Four upright walls in each rack server, 200,000 a year, part the groups of drives and hold the bays' floor and roof plates 76.3 mm apart while 25 drives, 65 N together, stand on the floor plate. Measured back from the rack posts, both 1 mm plates have slots of 8.2 x 1.2 mm centred at 6, 49.5 and 93 mm; the floor plate's top lies 4.9 mm above the server's underside. A vertical circuit board, 2.4 mm thick and up to 10% over, hangs on the walls with its front face at 112.5 mm, by slots 2 mm wide and 8.5 mm high whose upper edges lie 36 and 68 mm above the underside; it must come off after a lift of 3.5 mm, and the drives and their guides leave 1.6 mm of width for the wall.

With only 1.6 mm of width, a flat blank of 1 mm galvanised steel is the natural wall, and stamping cuts its whole outline in one stroke.

Three tabs, 8 mm long, enter the slots of each plate. The shoulders between them set the 76.3 mm. The front and rear tabs are staked: their ends are upset into heads 2 mm wide and 0.5 mm high, so the plates can neither close up nor spread. The middle tab only locates.

Two hooks at the rear edge carry the board. Their throats are 2.8 mm wide, enough for a board of 2.64 mm, and 3 mm deep, so the 3.5 mm lift clears them. A hook is 7 mm high and passes the 8.5 mm slot. Its tip is bevelled to lead the board in.

The part in FreeCAD (millimetres):

```python
"""Divider. Tabbed into both guide plates and staked, it ties the floor to the roof.
Drawn as staked: on the flat blank the front and rear tabs stand 1 mm out of the plates, the metal of a 2 x 0.5 mm head."""

import FreeCAD as App
import Part
from FreeCAD import Vector

T = 1.0  # sheet
HEIGHT = 86.1
MID = HEIGHT / 2
GUIDE_DIMPLE = 2.9  # stands each guide plate off the floor or the cover
BAY_H = MID - GUIDE_DIMPLE - 2 * T  # from the middle to each guide plate
DIVIDER_TABS = (6, 49.5, 93)
TAB_L = 8
STAKED_TABS, STAKE_W, STAKE_H = DIVIDER_TABS[::2], 2, 0.5  # the front and rear tabs get a head
BACKPLANE_X = 112.5
BACKPLANE_T = 2.4
HOOKS, HOOK_H, HOOK_RISE = (36, 68), 4, 3
BACKPLANE_SEAT = (BACKPLANE_X - 0.1, BACKPLANE_X + BACKPLANE_T + 0.3)  # takes a board 10% over its thickness

front, rear = BACKPLANE_SEAT

plate = Part.makeBox(front, T, 2 * BAY_H, Vector(0, -T / 2, MID - BAY_H))

tabs = [
    Part.makeBox(TAB_L, T, 2 * (BAY_H + T), Vector(x - TAB_L / 2, -T / 2, MID - BAY_H - T))
    for x in DIVIDER_TABS
]

stakes = [
    Part.makeBox(TAB_L, STAKE_W, STAKE_H, Vector(x - TAB_L / 2, -STAKE_W / 2, z))
    for x in STAKED_TABS
    for z in (MID - BAY_H - T - STAKE_H, MID + BAY_H + T)
]

hooks = []
for z in HOOKS:
    outline = [
        (110, z - HOOK_H),
        (rear + 3, z - HOOK_H),
        (rear + 3, z + HOOK_RISE),
        (rear + 0.8, z + HOOK_RISE),
        (rear, z + 2),
        (rear, z),
        (110, z),
    ]
    points = [Vector(px, -T / 2, pz) for px, pz in outline]
    wire = Part.makePolygon(points + points[:1])
    hooks.append(Part.Face(wire).extrude(Vector(0, T, 0)))

divider = plate.multiFuse(tabs + stakes + hooks).removeSplitter()

result = divider
Part.show(result)
```
